We need a seal between a painting robot's iron base and a removable steel panel on its flank. The base is kept at up to 5 kPa over the booth, so that solvent vapour stays out.

Take the panel's centre as datum. The panel is 240 x 186 mm, with 5 mm corners, and lies in a recess of 243 x 189 mm. The flat milled seat runs inward to a window of 200 x 146 mm with 10 mm corners. Eight M5 screws clamp the joint: at the four corners (±110, ±83), and midway along each side at (0, ±83) and (±110, 0). The panel is 6.35 mm thick.

Grease may reach the seal from inside, paint thinner only at its outer edge. Fitters take the panel off at service. We use 400 a year.

The pressure is slight: 5 kPa over the 200 x 146 mm window is 146 N, or 18 N a screw. What matters is that the seal closes all round under moderate screw force. I choose soft NBR sheet, 1.5 mm thick, which takes up small errors of the two flat faces and stands grease. Strong thinners can swell it, but only the edge in the 1.5 mm gap meets them, so it is looked at whenever the panel is off.

The outline follows the panel, 240 x 186 mm, and the opening follows the window. That leaves a band 20 mm wide with metal on both sides. The eight holes are 5.5 mm and keep 7.25 mm of rubber on either side, so the seal runs unbroken past each screw.

It is cut by laser from sheet. At 400 a year that needs no die, and a changed hole costs nothing.

The part in CadQuery (millimetres):

```python
"""Side gasket."""

import cadquery as cq

CLEAR = {3: 3.4, 4: 4.5, 5: 5.5, 6: 6.6, 8: 9, 10: 11, 12: 13.5, 16: 17.5, 20: 22}
GASKET = 1.5

w, h = 240, 186
count = (3, 3)  # screws across and up
rim = 20

window = (
    cq.Workplane("XY")
    .rect(w - 2 * rim, h - 2 * rim)
    .extrude(GASKET)
    .edges("|Z")
    .fillet(10)
)

# the middle hole of the grid falls inside the window
gasket = (
    cq.Workplane("XY")
    .rect(w, h)
    .extrude(GASKET)
    .edges("|Z")
    .fillet(5)
    .faces(">Z")
    .workplane(origin=(0, 0, GASKET))
    .rarray(w - rim, h - rim, *count)
    .hole(CLEAR[5])
    .cut(window)
) if False else (
    cq.Workplane("XY")
    .rect(w, h)
    .extrude(GASKET)
    .edges("|Z")
    .fillet(5)
    .faces(">Z")
    .workplane(origin=(0, 0, GASKET))
    .rarray((w - rim) / (count[0] - 1), (h - rim) / (count[1] - 1), *count)
    .hole(CLEAR[5])
    .cut(window)
)

result = gasket
```
